A hollow suction box forms part of a cutting table's bed. This piece closes one of its short sides and holds a trim plate.

- Datum: the piece's outer face, mid-length, at the underside.
- A floor sheet lies at z = 0 and a top sheet at z = 50. Both are aluminium and are bonded on.
- End bars of the box begin at y = ±349.5.
- Cross ribs inside end 20.5 mm in from the outer face.
- The trim plate is 3 mm thick. It is held by M5 x 12 screws at y = ±230, z = 38; its lower edge is at z = 26, and it reaches 97 mm outwards.
- Loads: 1000 N down at mid-length from a kneeling person; 200 N down on the trim's outer edge; 30 kPa suction inside, which must not leak.
- 1600 a year.

This is a spacer, a small beam and a threaded strip in one, so I use solid 20 x 50 flat bar in 6061-T6, sawn to 699 mm. It fills the space between the end bars, and its 20 mm edges give the epoxy a wide seat on both sheets.

As a simple beam it sees 1000 × 699 / 4 = 174,800 N mm. Divided by 20 × 50² / 6 = 8330 mm³, that is 21 MPa before the bonded sheets help.

The trim pries harder. Pivoting on its lower edge, 12 mm below the screws, 200 N pulls one screw with 200 × 97 / 12 = 1620 N. The screw has 9 mm of thread in the bar, roughly 71 mm² in shear, so about 23 MPa.

The two M5 threads are 12 mm deep, with drilling to 14.4. They stay blind, and the 5.6 mm of metal behind them keeps the box airtight. Both are tapped in a jig.

CAD program (FreeCAD, mm):

```python
"""Deck side bar. The origin is at the middle of its width, mid-length, on the underside; the outer face is at x = 10."""

import math
import FreeCAD as App
import Part
from FreeCAD import Vector

PITCH = {3: 0.5, 4: 0.7, 5: 0.8, 6: 1, 8: 1.25, 10: 1.5, 12: 1.75, 24: 3}
FRAME_TOP = 813
ZONE_L = 740
ZONE_GAP = 1
DECK_BAR = 20
DECK_CORE = 50
BOX_L = ZONE_L - ZONE_GAP
BEARER_SKIM = 1
SHIM_T = 2
DECK_FLOOR_T = 3
DECK_Z = FRAME_TOP - BEARER_SKIM + SHIM_T
SIDE_PLATE_SCREW_Y, SIDE_PLATE_SCREW_Z = (-230, 230), 855  # on each deck box


def holes(shape, d, points, a, b):
    """Holes along x from a to b at the (y, z) points."""
    way = Vector(math.copysign(1, b - a), 0, 0)
    return shape.cut([Part.makeCylinder(d / 2, abs(b - a), Vector(a, y, z), way) for y, z in points])


def tapped(shape, m, points, a, b):
    """Blind threads from a to b, drilled three pitches deeper."""
    shape = holes(shape, m, points, a, b)
    return holes(shape, m - PITCH[m], points, b, b + math.copysign(3 * PITCH[m], b - a))


bar = Part.makeBox(DECK_BAR, BOX_L - 2 * DECK_BAR, DECK_CORE, Vector(-DECK_BAR / 2, DECK_BAR - BOX_L / 2, 0))
bar = tapped(bar, 5, [(y, SIDE_PLATE_SCREW_Z - DECK_Z - DECK_FLOOR_T) for y in SIDE_PLATE_SCREW_Y], DECK_BAR / 2, -2)

result = bar
Part.show(result)
```
